An optical load of 10 kg hangs from this piece, which an actuator's hub turns with up to 3.5 N m in dry nitrogen; 196 N may also act sideways at the load's face. The hub above ends in a flat face 22 mm across, with a 9.97 mm spigot 2.5 mm long, four M3 threads on a 17 mm circle starting at 45 degrees, and a 2 mm pin standing out 3 mm at radius 8.5, 0 degrees. The load below brings a 50 mm spigot, 3 mm high and hollow inside 30 mm, with four M3 screws on a 42 mm circle from 0 degrees; the piece must pass a 64 mm bore, and 1,000 a year are wanted.

Two pilots on one axis make this a turned disc. Stainless 303 cuts freely and needs no coating in the chamber.

The outside is 63.5 mm, which leaves 0.25 mm a side in the bore. A recess 50 mm wide and 3.5 mm deep takes the load's spigot with 0.5 mm to spare, so the load seats on the rim, about 6 mm wide between its chamfers.

The web above is 3 mm thick. That is as long as the hub's pin stands out, and it gives the load's M3 screws six turns of thread for about 25 N each. The hub's screws go up from the recess. Their 3 mm heads stay 0.5 mm inside the face, within the load's hollow.

The 10 mm bore centres on the hub's spigot. The 2.02 mm pin hole fixes the angle: at 3.5 N m the pin alone would see 3,500 / 8.5 = 412 N, or 131 MPa in shear.

CAD program (CadQuery, mm):

```python
"""Output ring."""

import math
import cadquery as cq

lead_in = 0.4
clear = {2: 2.2, 3: 3.4, 4: 4.5}  # ISO 273 clearance holes
dowel_slip_d = 2.02


def polar(r, angle):
    return r * math.cos(math.radians(angle)), r * math.sin(math.radians(angle))


def circle_of(pcd, count, first=0):
    return [polar(pcd / 2, first + 360 * k / count) for k in range(count)]


ring_d, ring_h = 63.5, 6.5  # it passes through the host's bore
ring_recess_d, ring_recess_h, ring_bore = 50, 3.5, 10  # the load's pilot
load_spots = circle_of(42, 4)  # M3 for the load
ring_spots, ring_dowel = circle_of(17, 4, 45), [(8.5, 0)]

result = (
    cq.Workplane("XY")
    .circle(ring_d / 2)
    .circle(ring_bore / 2)
    .extrude(ring_h)
    .cut(cq.Workplane("XY").circle(ring_recess_d / 2).extrude(ring_recess_h))
    .faces("<Z or >Z")
    .edges()
    .chamfer(lead_in)
    .faces(">Z")
    .workplane(origin=(0, 0, ring_h))
    .pushPoints(ring_spots)
    .hole(clear[3])
    .faces(">Z")
    .workplane(origin=(0, 0, ring_h))
    .pushPoints(load_spots)
    .hole(3)
    .faces(">Z")
    .workplane(origin=(0, 0, ring_h))
    .pushPoints(ring_dowel)
    .hole(dowel_slip_d)
)
```
